- Belt pulley for a robot's wrist, used at both ends of two belts; 1,600 a year.
- Belt: HTD 350-5M-9, ratio 1:1, centres 114.8 mm; an idler takes up 0.4 mm of slack.
- Datum: the face that the pulley is clamped against, in most places a bearing's inner ring (bearing 10 x 22 x 6).
- The bearing's holder, 30 mm across, stands 1 mm above that face.
- Shaft: 10 mm, ending at 15 mm. Its 3 x 3 x 10 key is centred at 8 mm and stands 1.2 mm proud.
- The belt runs from 5.5 to 14.5 mm. A loose disc covers the outer face and guides the belt there; an M4 screw clamps it.
- 3.8 Nm at peak, reversing, up to 4,400 rpm.
- Dry room, 40 mm from the shaft's axis to the wall.

The short key decides the material. 3.8 Nm on a 10 mm shaft is 760 N, and on 1.2 mm of key height over its 7 mm straight length that makes about 90 MPa, reversing all day. Aluminium would soon work loose, so I use C45, turned from bar, grooved, reamed, broached and blackened.

Equal pulleys on these centres with a 350 mm belt have 24 teeth. The toothed part is 11 mm wide and ends at 15.5 mm, 0.5 mm past the shaft, so the outer disc clamps the pulley firmly.

Only the inner flange is in one piece with it, 42 mm across. The outer side stays open until the belt is on. A 15.5 mm hub lifts that flange 2 mm clear of the bearing's holder, and it is small enough to miss the bearing's outer ring.

CAD program (CadQuery, mm):

```python
"""Wrist pulley. The brief's datum is the hub's end, at z = 4.5; its heights run from there toward -z."""

import math
import cadquery as cq

# Timing pulley: its teeth lie from z = 0 down, its flange and hub above them
TEETH = 24
D = 37
WIDTH = 11
FLANGE = 42
FLANGE_THICK = 1.5
HUB = 15.5
LENGTH = 4.5
BORE = 10
EDGE = 0.3

# DIN 6885 A
KEY_WIDTH = 3
KEY_HUB = 1.4

# HTD 5M, ISO 13050
GROOVE_DEPTH = 2.2
GROOVE_RADIUS = 1.6
GROOVE_FLANK = 6
GROOVE_TIP = 0.5


def polar(radius, angle):
    return radius * math.cos(math.radians(angle)), radius * math.sin(math.radians(angle))


def groove_side():
    """One side of a belt groove on +x: the centres of floor and tip radius, then the flank's two ends, the tip's middle and the tip's end."""
    along, across = cq.Vector(*polar(1, GROOVE_FLANK)), cq.Vector(*polar(1, 90 + GROOVE_FLANK))
    floor = cq.Vector(D / 2 - GROOVE_DEPTH + GROOVE_RADIUS, 0)
    beside = floor + across * (GROOVE_RADIUS + GROOVE_TIP)
    flank = math.sqrt((D / 2 - GROOVE_TIP) ** 2 - beside.dot(across) ** 2) - beside.dot(along)
    tip, start = beside + along * flank, floor + across * GROOVE_RADIUS
    outward = tip.normalized()
    middle = tip + (outward - across).normalized() * GROOVE_TIP
    return floor, start, start + along * flank, middle, tip + outward * GROOVE_TIP


# Corners (radius, z) outside, then inside
piece = (
    cq.Workplane("XZ")
    .polyline(
        [
            (D / 2 - EDGE, -WIDTH),
            (D / 2, -WIDTH + EDGE),
            (D / 2, 0),
            (FLANGE / 2, 0),
            (FLANGE / 2, FLANGE_THICK),
            (HUB / 2, FLANGE_THICK),
            (HUB / 2, LENGTH - EDGE),
            (HUB / 2 - EDGE, LENGTH),
            (BORE / 2 + EDGE, LENGTH),
            (BORE / 2, LENGTH - EDGE),
            (BORE / 2, -WIDTH + EDGE),
            (BORE / 2 + EDGE, -WIDTH),
        ]
    )
    .close()
    .revolve(360, (0, 0, 0), (0, 1, 0))
)

floor, start, end, middle, rim = groove_side()
groove = (
    cq.Workplane("XY")
    .moveTo(start.x, start.y)
    .lineTo(end.x, end.y)
    .threePointArc((middle.x, middle.y), (rim.x, rim.y))
    .lineTo(rim.x + 1, rim.y)
    .lineTo(rim.x + 1, -rim.y)
    .lineTo(rim.x, -rim.y)
    .threePointArc((middle.x, -middle.y), (end.x, -end.y))
    .lineTo(start.x, -start.y)
    .threePointArc((floor.x - GROOVE_RADIUS, 0), (start.x, start.y))
    .close()
    .extrude(-WIDTH)
    .val()
)
grooves = cq.Workplane("XY").polarArray(0, 0, 360, TEETH).eachpoint(lambda loc: groove.moved(loc))
piece = piece.cut(grooves)

# A slot in the hub, along its +x side
keyway = cq.Workplane("XY", origin=(0, 0, -WIDTH)).box(
    BORE / 2 + KEY_HUB, KEY_WIDTH, WIDTH + LENGTH, centered=(False, True, False)
)

result = piece.cut(keyway)
```
